- Holds a hand wheel on its shaft and hides the shaft's end, at the front of a grinding machine.
- Datum: the front face of the wheel's hub. The hub's bore is 16 mm. The shaft ends 1 mm below the face and has an M8 thread 14 mm deep in its centre.
- A key carries the torque. The cap only has to keep the hub against the shaft's shoulder; allow a 300 N pull by the operator.
- On one of the wheels the hub's face lies in a recess 60 mm in diameter and 4 mm deep; the same cap must fit there.
- It turns with the wheel in front of the operator, so nothing may catch a sleeve. It should come off only with a tool.
- Coolant mist and oily hands. Two per machine, 240 a year.

Disc and stud are turned in one piece from free-cutting bar, so there is no separate screw head in the middle of the wheel.

The disc is 50 mm in diameter and 8 mm thick. It covers the 16 mm bore and bears on the hub around it, and in the 60 mm recess it keeps 5 mm of room all round.

The M8 stud reaches 13 mm below the disc, which is 12 mm into the shaft's 14 mm thread. It therefore cannot bottom before the disc clamps the hub. A 6 mm relief under the disc lets the face seat flat; a 300 N pull puts 300 / 28 = 11 MPa on it.

Flats or a knurl could catch a sleeve or invite fingers. Four blind holes, 4 mm in diameter on a 34 mm circle, take a pin spanner instead. The rim is chamfered by 1 mm, and the cap is chromed against wet hands.

CAD program (build123d, mm):

```python
"""Wheel cap."""

from math import cos, radians, sin
from build123d import *

CUT = Mode.SUBTRACT
SIDES = {"+X": ((0, 1, 0), (1, 0, 0)), "-X": ((0, -1, 0), (-1, 0, 0)), "+Y": ((-1, 0, 0), (0, 1, 0)), "-Y": ((1, 0, 0), (0, -1, 0)),
         "+Z": ((1, 0, 0), (0, 0, 1)), "-Z": ((1, 0, 0), (0, 0, -1))}
CENTRE = [(0, 0)]


def polar(r, angle, at=(0, 0)):
    return at[0] + r * cos(radians(angle)), at[1] + r * sin(radians(angle))


def circle(d, count, start=0, at=(0, 0)):
    return [polar(d / 2, start + 360 * k / count, at) for k in range(count)]


def spot(axis, at, point):
    """A point from its place along an axis and its two other coordinates, in the order x, y, z."""
    k = "XYZ".index(axis)
    return (*point[:k], at, *point[k:2])


def on(side, at, points=CENTRE, frame=Pos(), turn=0):
    """Places on a face that looks to that side, with their z out of it."""
    return [frame * Plane(spot(side[1], at, point), *SIDES[side]).location * Rot(0, 0, turn) for point in points]


def outline(points):
    """A sketch through corners (u, v) or (u, v, radius)."""
    with BuildSketch(mode=Mode.PRIVATE) as sketch:
        Polygon(*[point[:2] for point in points], align=None)
        for u, v, *r in points:
            if any(r):
                fillet(sketch.vertices().sort_by_distance((u, v, 0))[0], r[0])
    return sketch.sketch


def turned(profile, mode=Mode.ADD, places=(Pos(),)):
    """A closed profile of (diameter, z) or (diameter, z, radius), revolved about the z of each place."""
    body = revolve(Plane.XZ * outline([(d / 2, *rest) for d, *rest in profile]), Axis.Z, mode=Mode.PRIVATE)
    with Locations(*places):
        add(body, mode=mode)


def stepped(start, *steps, hole=0, edge=0.5):
    """A shaft along z: each step is a diameter and where it ends. Both ends are chamfered."""
    starts = [start] + [z for _, z in steps]
    profile = [(d, z) for (d, end), begin in zip(steps, starts) for z in (begin, end)]
    (first, _), (last, end) = profile[0], profile[-1]
    turned([(hole, start), (first - 2 * edge, start), (first, start + edge), *profile[1:-1], (last, end - edge), (last - 2 * edge, end), (hole, end)])


def drilled(d, depth, places):
    turned([(0, 0), (d, 0), (d, -depth), (0, -depth - 0.3 * d)], CUT, places)


with BuildPart() as part:
    stepped(-13, (8, -2), (6, 0), (50, 8), edge=1)
    drilled(4, 4, on("+Z", 8, circle(34, 4, 0)))

result = part.part
```
